A round cover closes the belt room in the side of a robot's wrist and holds the outer bearing of the shaft inside, which turns at 3,135 rpm. From the wrist's outer face, which is 160 mm across with four M5 threads on a 146 circle, the room is a bore of 132 mm on the shaft's axis; the bearing, 40 mm across and 12 wide, reaches from 10 mm inside the face to 2 mm outside, must be free to float lengthwise and presses sideways with up to 700 N, and a belt pulley turns 11 mm inside the face. The wrist works close to the moulds it mills, among chips and swinging hoses, so nothing should stand out more than 40 mm; yearly need 1,500.

The bearing has to run true to the wrist's bore, so spigot and bearing pocket are turned in 6061-T6 along with the rest of the part. The 131.92 mm spigot, 4 deep, centres the cover, and its screws only hold it on.

A nose 52 mm across reaches 10 mm into the room and carries the bearing over its full width. It stops 1 mm short of the pulley. The pocket is 13 mm deep for a 12 mm bearing, which leaves the bearing 1 mm to float when shaft and housing warm up differently.

Outside, the cover starts at the wrist's 160 mm and rounds over to a flat top, 33 mm out. Hoses slide off it, and but for the screw pockets there is no edge to catch a workpiece. The four screws sit at the bottom of 10 mm pockets drilled into the dome, on 5 mm of metal, so their heads are out of harm's way. That width takes the 8.5 mm screw heads and leaves 2 mm of rim. Pockets of 16 mm would reach 81 mm from the axis, 1 mm past the cover's rim, and each would cut a sharp-sided gap 8 mm wide in it, which could catch a hose or a hand. Paint finishes the outside.

The part in build123d (millimetres):

```python
"""Cheek cover."""

import math
from collections import namedtuple
from build123d import *

LEAD = 0.8  # lead-in chamfer of seats and spigots
SLIP = 0.04  # play of a spigot in a bored seat, on each side
CLEARANCE = {3: 3.4, 4: 4.5, 5: 5.5, 6: 6.6, 8: 9, 10: 11, 12: 13.5, 16: 17.5, 20: 22, 24: 25}
DRILL_POINT = 118


def on_z(z, x=0, y=0, way=1):
    return Plane((x, y, z), x_dir=(1, 0, 0), z_dir=(0, 0, way))


def polar(r, angle):
    return r * math.cos(math.radians(angle)), r * math.sin(math.radians(angle))


def radial(plane, r, angle, height=0, rise=0):
    """A plane that faces outward from the axis of another."""
    x, y = polar(1, angle)
    return Plane(plane.from_local_coords((r * x, r * y, height)), z_dir=plane.x_dir * x + plane.y_dir * y + plane.z_dir * rise, x_dir=plane.y_dir * x - plane.x_dir * y)


def ring(circle, count, start=None):
    return [polar(circle / 2, (180 / count if start is None else start) + 360 * k / count) for k in range(count)]


Holes = namedtuple("Holes", "name plane spots d depth spot thread reamed", defaults=(None, None, False))
Seat = namedtuple("Seat", "name plane d height rough fit fine corner", defaults=(0, False, False, 0))


def cleared(name, plane, spots, size, depth, spot=None):
    return Holes(name, plane, spots, CLEARANCE[size], depth, spot)


def mouths(holes):
    return [holes.plane.location * Pos(x, y) for x, y in holes.spots]


def outline(points, plane=Plane.XY):
    """A sketch through corners (u, v) or (u, v, radius)."""
    flat = [p[:2] for p in points]
    if sum(a[0] * b[1] - a[1] * b[0] for a, b in zip(flat, flat[1:] + flat[:1])) < 0:
        flat.reverse()
    with BuildSketch(plane) as sketch:
        Polygon(*flat, align=None)
        for u, v, radius in (p for p in points if len(p) == 3):
            fillet(sketch.vertices().sort_by_distance((u, v, 0))[0], radius)
    return sketch.sketch


def turn(points, plane=Plane.XY, mode=Mode.ADD, start=0, arc=360):
    """Revolves a profile (r, z) about the normal of a plane."""
    out = radial(plane, 0, start)
    return revolve(outline(points, Plane(plane.origin, x_dir=out.z_dir, z_dir=-out.x_dir)), Axis(plane.origin, plane.z_dir), arc, mode=mode)


def hole_profile(holes):
    r = holes.d / 2
    points = [(0, -holes.depth - r / math.tan(math.radians(DRILL_POINT / 2))), (r, -holes.depth)]
    if holes.thread:
        size, _, depth = holes.thread
        points += [(r, -depth), (size / 2, -depth)]
        r = size / 2
    if holes.spot:
        return points + [(r, 0), (holes.spot[0] / 2, 0), (holes.spot[0] / 2, holes.spot[1]), (0, holes.spot[1])]
    return points + [(r, 1), (0, 1)]


def seat_profile(seat):
    r, top = seat.d / 2, seat.height
    return [(0, 0), (r, 0, seat.corner) if seat.corner else (r, 0), *([(r, top - LEAD), (r + LEAD + 0.5, top + 0.5)] if seat.fit else [(r, top + 0.5)]), (0, top + 0.5)]


def machine(features):
    """Cuts seats and holes into the part that is being built."""
    for seat in (f for f in features if isinstance(f, Seat)):
        turn(seat_profile(seat), seat.plane, Mode.SUBTRACT)
    drills = []
    for holes in (f for f in features if isinstance(f, Holes)):
        drill = turn(hole_profile(holes), mode=Mode.PRIVATE).solid()
        drills += [drill.moved(place) for place in mouths(holes)]
    if drills:
        add(drills, mode=Mode.SUBTRACT)


B6203 = (17, 40, 12)
BELT_CHEEK = (-135, -64)
BELT_CHEEK_R = 80
CHEEK_ROOM = 132
COVER_SPOTS = ring(146, 4)
OUTBOARD_U = 125
OUTBOARD_END = OUTBOARD_U + B6203[2]
COVER_NOSE, COVER_FLOOR = OUTBOARD_U + BELT_CHEEK[0], OUTBOARD_END + 1 + BELT_CHEEK[0]
COVER_PROFILE = [(0, COVER_FLOOR), (B6203[1] / 2, COVER_FLOOR), (B6203[1] / 2, COVER_NOSE + LEAD), (B6203[1] / 2 + LEAD, COVER_NOSE), (26, COVER_NOSE), (26, -4), (CHEEK_ROOM / 2 - 0.5, -4),
                 ((CHEEK_ROOM - 2 * SLIP) / 2, -3.5), ((CHEEK_ROOM - 2 * SLIP) / 2, 0), (BELT_CHEEK_R - 1, 0), (BELT_CHEEK_R, 1), (BELT_CHEEK_R, 12, 10), (44, 33, 60), (0, 33)]
COVER_HOLES = cleared("cover screws", on_z(5), COVER_SPOTS, 5, 7, (10, 22))  # the pockets clear the 8.5 heads and leave 2 of rim

with BuildPart() as cover:
    turn(COVER_PROFILE)
    machine([COVER_HOLES])

result = cover.part
```
